The state of a console server must be visible at its port face, from the front and from the side, by a light run at 2 V and 10 mA. It sits in a holder's 3 mm bore, whose bottom lies 4 mm behind the wall's outer face, and passes a 3.8 mm hole in that 1 mm wall; it may stand out 3 mm at most. Other lights sit 5.1 mm away, and 4,000 units a year need one each.

A standard 3 mm LED fits the bore and is bought; nothing here justifies a special one.

Its body is 5.3 mm long. From the bottom of the bore, 4 mm of that reaches the wall's outer face and 1.3 mm stands out, so the light can be seen from the side and stays within the 3 mm allowed.

The straight part is 3.9 mm long and ends just inside the outer face. From there a 1.4 mm rounding forms the dome that spreads the light.

The wall hole leaves 0.4 mm all round, so the lamp slides through without touching the steel when the holder is slightly off centre.

CAD program (FreeCAD, mm):

```python
"""Status LED."""

import FreeCAD as App
import Part
from FreeCAD import Vector

LAMP_D = 3
LAMP_H = 5.3

body = Part.makeCylinder(LAMP_D / 2, LAMP_H)
top_edges = [
    e
    for e in body.Edges
    if e.BoundBox.ZMin > LAMP_H - 0.01
]
result = body.makeFillet(1.4, top_edges)

Part.show(result)
```
